The screw shaft of a machine tool's feed axis drives a nut through recirculating balls. The buyer machines its ends for his bearings.

- Balls: 3.175 mm on a 32.5 mm circle, right-hand lead 5 mm, contact at 45°. Nut and shaft share the groove form, and one ball loop has 0.08 mm of end play.
- Nut: 86 mm long, with at least 370 mm of travel. It must slide off over one end with its balls in place; they reach in to a 29.3 mm circle.
- Plain, machinable ends: 45 mm or more on the side where the nut comes off, 180 mm or more on the other. Both finish to 25 mm.
- Total length up to 850 mm.
- Thrust 3 kN working, 40 kN once at standstill; 1,800 rpm, in grease.
- ISO 3408-3 class 5.
- No thread grinder is available.
- 1,000 a year.

Balls need a hard raceway, but without a thread grinder a groove distorted by quenching could not be put right. So the shaft is nitriding steel 31CrMoV9: turned between centres, ground, grooved by milling, then nitrided and lapped. The ends stay soft for the buyer.

The body is 32 mm. The groove is a Gothic arch of 1.71 mm radius, 0.54 of the ball, and its root is 29.25 mm across. The short end is therefore 29 mm: the nut passes over it, and 2 mm a side remains above a 25 mm seat. At 40 kN the root carries 40,000 / 672 = 60 MPa, and an end finished to 25 mm 40,000 / 491 = 81 MPa.

One hundred turns make 500 mm of groove, which gives an 86 mm nut about 410 mm of travel. At the short end the groove opens over the step. At the other it leaves along a tangent, so the cutter runs out without a pocket. The plain ends are 50 and about 200 mm long, with 60° centre holes for later turning.

The part in build123d (millimetres):

```python
"""Shaft."""

from math import atan, cos, pi, radians, sin, sqrt, tan
from build123d import *

LEAD = 5
BALL_D, BALL_CIRCLE = 3.175, 32.5  # 1/8 inch balls
ARCH_R, CONTACT = 0.54 * BALL_D, 45
FIRST_LOOP = 17.5
LOOP_PLAY = 0.08  # the end play that one loop would have by itself
SHAFT_D, SHAFT_L, SHAFT_CHAMFER = 32, 750, 1
STUB_D, STUB_L = 29, 50  # under the groove's root, so that nut and wipers pass
CENTRE_D, CENTRE_MOUTH, CENTRE_L = 3.15, 6.7, 7  # DIN 332 A centre holes
GROOVE_TURNS = 100
NUT_AT = 329  # from the short end
DRILL_POINT = 118
PITCH_R = BALL_CIRCLE / 2
ARCH_OFFSET = (ARCH_R - BALL_D / 2) * sin(radians(CONTACT))
LEAD_ANGLE = atan(LEAD / (pi * BALL_CIRCLE))
SLANT_ROOM = BALL_D / 2 * sin(radians(CONTACT)) * (1 / cos(LEAD_ANGLE) - 1)  # the axial section crosses the groove aslant
FLANK_OFFSET = ARCH_OFFSET - LOOP_PLAY / 4 - SLANT_ROOM
GROOVE_START = STUB_L - LEAD + (NUT_AT + FIRST_LOOP - STUB_L) % LEAD


def point_length(d):
    return d / 2 / tan(radians(DRILL_POINT / 2))


def ball_helix(turns=1):
    """The line of the balls' centres, from under the axis at x = 0."""
    return Plane((0, 0, 0), (0, 0, -1), (1, 0, 0)) * Edge.make_helix(LEAD, turns * LEAD, PITCH_R)


def arch():
    """The groove's section round a ball: the shaft takes its inner half, the nut its outer."""
    wide = sqrt(ARCH_R**2 - ARCH_OFFSET**2) - FLANK_OFFSET
    deep = sqrt(ARCH_R**2 - FLANK_OFFSET**2) - ARCH_OFFSET
    corners = [(wide, 0), (0, deep), (-wide, 0), (0, -deep)]
    with BuildSketch(Plane.XZ.shift_origin((0, 0, -PITCH_R))) as section:
        with BuildLine():
            for i in range(4):
                RadiusArc(corners[i], corners[i - 1], ARCH_R)
        make_face()
    return section.sketch.face()


def coil(section, start, turns):
    """A section swept along the helix, one solid a turn."""
    turn = Solid.sweep(section, ball_helix(), is_frenet=True)
    return [Pos(start + i * LEAD, 0, 0) * turn for i in range(turns)]


def shaft_outline():
    """(x, r) from the short end to the long one."""
    stub, r, c = STUB_D / 2, SHAFT_D / 2, SHAFT_CHAMFER
    return [(0, stub - c), (c, stub), (STUB_L, stub), (STUB_L + r - stub, r), (SHAFT_L - c, r), (SHAFT_L, r - c)]


def centre_hole():
    """(depth, r) from the tip to the mouth."""
    r, mouth = CENTRE_D / 2, CENTRE_MOUTH / 2
    return [(CENTRE_L, 0), (CENTRE_L - point_length(CENTRE_D), r), ((mouth - r) / tan(radians(30)), r), (0, mouth)]


section = arch()
run_out = Pos(GROOVE_START + GROOVE_TURNS * LEAD, 0, 0) * Solid.extrude(section, (ball_helix() % 1) * PITCH_R)
with BuildPart() as shaft:
    with BuildSketch():
        Polygon(*centre_hole(), *shaft_outline(), *[(SHAFT_L - x, r) for x, r in centre_hole()[::-1]], align=None)
    revolve(axis=Axis.X)
    add([*coil(section, GROOVE_START, GROOVE_TURNS), run_out], mode=Mode.SUBTRACT)

result = shaft.part
```
